At the tail of a quadcopter, between floor and roof plates 25 mm apart, we need a holder for the aerials. It should fit without screws and survive tail landings. 10,000 a year.

It mounts on two round posts, 19.8 mm between axes. Each post has knurled collars 6 mm in diameter and 4 mm long at both ends, and is 5 mm between them. The roof plate reaches about 7 mm behind the post axes, but between the posts it has a notch, open to the rear, for the video aerial. The notch starts 5 mm ahead of the axes and is 12 mm wide at the posts.

The video aerial must point up and back, at least 35° above level. Buyers bring one of two SMA sockets: a bulkhead type with a 6.35 mm barrel, or a flange type with two 2 mm screws 12.2 mm apart. The same holder must take either. Two thin receiver aerials also need support, spread apart and clear behind the body, each with a place for a cable tie.

Crashes and a push fit both call for a soft material, and the volume pays for a mould, so it is TPU.

Two sleeves 24 mm high slide over the posts. Their 5.7 mm bores are 0.3 mm tight on the collars, with a lead-in at both mouths, so the holder can go on either way up. That answers the two sockets. Between the sleeves sits a hollow wedge with two slopes:

- The roof, at 36°, aims a bulkhead socket 54° above level. Its 6.5 mm keyhole lies 1.5 mm from the edge, so the mouth is 5.8 mm wide and snaps over the barrel.
- The bridge, at 49°, has the three holes of the flange socket. Turned over, it aims 41° above level. Its 2 mm screws find no grip in 2 mm holes in TPU, so they need M2 nuts inside. The nut next to the roof needs 2 mm from its axis to the roof. Over a 2 mm lip at the rear of the bridge it would have 1.3 mm, so the lip is 3 mm high, which leaves 2.1 mm.

The wedge is open to the front for the cable. Two prongs, splayed 10° each, run about 31 mm back, and each has a 3.6 mm hole for an aerial and a 2.2 mm hole for its tie.

The part in FreeCAD (millimetres):

```python
"""Antenna holder."""

import math
import FreeCAD as App
import Part
from FreeCAD import Vector

LEAD_IN = 0.3
DRAFT = 0.6  # degrees, on the moulded pieces
TAIL_AT = (-86.3, 9.9)
POST_D = 6
SLEEVE_H, SLEEVE_D = 24, 8.3
SLEEVE_GRIP = 0.3  # tight on the knurled collars
SLEEVE_BORE = POST_D - SLEEVE_GRIP
BRIDGE_W, CHEEK_T = 16.6, 2.7
BRIDGE_FRONT, BRIDGE_FOOT, BRIDGE_REACH = -1.2, -3.6, -14.2
BRIDGE_SLOPE, BRIDGE_T = 49, 2.3
BRIDGE_RISE = (BRIDGE_FOOT - BRIDGE_REACH) * math.tan(math.radians(BRIDGE_SLOPE))
BRIDGE_LIP = 3  # lifts the roof clear of the flange socket's upper M2 nut
ROOF_SLOPE, ROOF_L, ROOF_T = 36, 14.9, 2  # the roof's edge stays just below the sleeves' top
KEYHOLE_IN = 1.5  # from the roof's edge to the socket's axis; the mouth snaps over the socket's 6.35 barrel
SMA_HOLE, SMA_SCREW_HOLE, SMA_SCREW_PITCH = 6.5, 2, 12.2  # two-hole flange SMA socket
PRONG_Y, PRONG_SPLAY, PRONG_W, PRONG_H = 8.8, 10, 4, 5.4
PRONG_START = 2
PRONG_EYE = [(20.4, -PRONG_H, 3), (25.4, -9.2, 6), (31.6, -7, 4.4), (31.6, 0, 2.6)]  # along the prong, and down from its top
PRONG_HOLES = [(-25.8, 3.9, 3.6), (-20.1, 2.7, 2.2)]  # x, depth below the top, diameter: for the aerial and its tie
SLOPE = math.tan(math.radians(DRAFT))


def polygon(points):
    return Part.Face(Part.makePolygon(points + points[:1]))


def outline(corners):
    """A polygon with rounded corners, as lines and tangent arcs."""
    points, edges, ends = [Vector(x, 0, z) for x, z, _ in corners], [], []
    for before, at, after, (*_, radius) in zip(points[-1:] + points, points, points[1:] + points[:1], corners):
        back, on = (before - at).normalize(), (after - at).normalize()
        half = back.getAngle(on) / 2
        run = radius / math.tan(half)
        start, end = at + back * run, at + on * run
        ends.append((start, end))
        if radius:
            middle = at + (back + on).normalize() * (radius / math.sin(half) - radius)
            edges.append(Part.Arc(start, middle, end).toShape())
    edges += [Part.LineSegment(a[1], b[0]).toShape() for a, b in zip(ends, ends[1:] + ends[:1])]
    return Part.Face(Part.Wire(Part.sortEdges(edges)[0]))


def pair(at):
    return [Vector(at[0], at[1], 0), Vector(at[0], -at[1], 0)]


def prong_plane(side):
    """Upright through the middle of a prong: x runs out along it, z up from its top."""
    return App.Placement(Vector(0, side * PRONG_Y, SLEEVE_H), App.Rotation(Vector(0, 0, 1), 180 - side * PRONG_SPLAY))


def sma_plane():
    """The middle of the bridge's underside: x up the slope, z out of the holder."""
    angle = math.radians(BRIDGE_SLOPE)
    origin = Vector((BRIDGE_FOOT + BRIDGE_REACH) / 2, 0, BRIDGE_RISE / 2)
    return origin, Vector(-math.cos(angle), 0, math.sin(angle)), Vector(-math.sin(angle), 0, -math.cos(angle))


def roof_plane():
    """The middle of the roof's free edge: x down the slope, z out of the holder."""
    angle = math.radians(ROOF_SLOPE)
    down = Vector(-math.cos(angle), 0, -math.sin(angle))
    origin = Vector(BRIDGE_REACH, 0, BRIDGE_RISE + BRIDGE_LIP) - down * ROOF_L
    return origin, down, Vector(-math.sin(angle), 0, math.cos(angle))


def keyhole():
    origin, down, out = roof_plane()
    return Part.makeCylinder(SMA_HOLE / 2, ROOF_T, origin + down * KEYHOLE_IN, out * -1)


def sma_holes():
    origin, up, out = sma_plane()
    holes = [(0, SMA_HOLE), (-SMA_SCREW_PITCH / 2, SMA_SCREW_HOLE), (SMA_SCREW_PITCH / 2, SMA_SCREW_HOLE)]
    return [Part.makeCylinder(d / 2, BRIDGE_T, origin + up * x, out * -1) for x, d in holes]


def prong_holes():
    return [
        Part.makeCylinder(d / 2, 2 * SLEEVE_H, Vector(x, -SLEEVE_H, SLEEVE_H - below_top), Vector(0, 1, 0))
        for x, below_top, d in PRONG_HOLES
    ]


def prong(side):
    depth = 2 * PRONG_H
    top, bottom = PRONG_W / 2, PRONG_W / 2 - depth * SLOPE
    finger = outline([(PRONG_START, 0, 0), (PRONG_START, -PRONG_H, 0), *PRONG_EYE])
    finger.translate(Vector(0, -PRONG_W / 2, 0))
    finger = finger.extrude(Vector(0, PRONG_W, 0))
    section = polygon([Vector(0, -top, 0), Vector(0, top, 0), Vector(0, bottom, -depth), Vector(0, -bottom, -depth)])
    finger = finger.common(section.extrude(Vector(2 * SLEEVE_H, 0, 0)))
    return finger.transformed(prong_plane(side).toMatrix()).cut(prong_holes())


def bridge_block(profile, width):
    """A side profile drawn across the holder; it narrows downward for draft."""
    block = polygon([Vector(x, -width / 2, z) for x, z in profile]).extrude(Vector(0, width, 0))
    top, bottom = width / 2 - SLEEVE_H * SLOPE, width / 2 - 2 * SLEEVE_H * SLOPE
    section = polygon([
        Vector(-SLEEVE_H, -bottom, 0),
        Vector(-SLEEVE_H, bottom, 0),
        Vector(-SLEEVE_H, top, SLEEVE_H),
        Vector(-SLEEVE_H, -top, SLEEVE_H),
    ])
    return block.common(section.extrude(Vector(2 * SLEEVE_H, 0, 0)))


def wedge_hollow():
    """The room between bridge, roof and cheeks, drafted toward the front."""
    bridge, up, bridge_out = sma_plane()
    roof, _, roof_out = roof_plane()
    floor, eave = bridge - bridge_out * BRIDGE_T, roof - roof_out * ROOF_T
    corner = floor + up * ((eave - floor).dot(roof_out) / up.dot(roof_out))
    sill = floor + up * ((BRIDGE_FRONT - floor.x) / up.x)
    profile = [(BRIDGE_FRONT, 0), (0, 0), (0, eave.z), *[(at.x, at.z) for at in (eave, corner, sill)]]
    hollow = polygon([Vector(x, -BRIDGE_W / 2, z) for x, z in profile]).extrude(Vector(0, BRIDGE_W, 0))
    front = BRIDGE_W / 2 - CHEEK_T
    back = front + BRIDGE_REACH * SLOPE
    plan = polygon([Vector(0, -front, 0), Vector(0, front, 0), Vector(BRIDGE_REACH, back, 0), Vector(BRIDGE_REACH, -back, 0)])
    return hollow.common(plan.extrude(Vector(0, 0, SLEEVE_H)))


def sleeve(side):
    """The outside of a sleeve, with its seam buried in the bridge and the prong."""
    cone = Part.makeCone(SLEEVE_D / 2 - SLEEVE_H * SLOPE, SLEEVE_D / 2, SLEEVE_H)
    cone.rotate(Vector(0, 0, 0), Vector(0, 0, 1), 180 + side * 35)
    return cone.translated(Vector(0, side * TAIL_AT[1], 0))


def sleeve_bore():
    """Drafted from both mouths, each with a lead-in."""
    mouth = [(0, 0), (SLEEVE_BORE / 2 + LEAD_IN, 0), (SLEEVE_BORE / 2, LEAD_IN)]
    profile = [*mouth, (SLEEVE_BORE / 2 - SLEEVE_H / 2 * SLOPE, SLEEVE_H / 2), *[(r, SLEEVE_H - z) for r, z in mouth[::-1]]]
    return polygon([Vector(r, 0, z) for r, z in profile]).revolve(Vector(0, 0, 0), Vector(0, 0, 1), 360)


eave = roof_plane()[0]
shoulder = eave.z + eave.x / math.tan(math.radians(ROOF_SLOPE))
wedge = [(BRIDGE_FOOT, 0), (0, 0), (0, shoulder), (eave.x, eave.z), (BRIDGE_REACH, BRIDGE_RISE + BRIDGE_LIP), (BRIDGE_REACH, BRIDGE_RISE)]

holder = bridge_block(wedge, BRIDGE_W)
holder = holder.cut(wedge_hollow()).cut(keyhole())
holder = holder.cut(sma_holes())
holder = holder.fuse([prong(1), prong(-1), sleeve(1), sleeve(-1)])
holder = holder.cut([sleeve_bore().translated(at) for at in pair((0, TAIL_AT[1]))])

result = holder.removeSplitter()
Part.show(result)
```
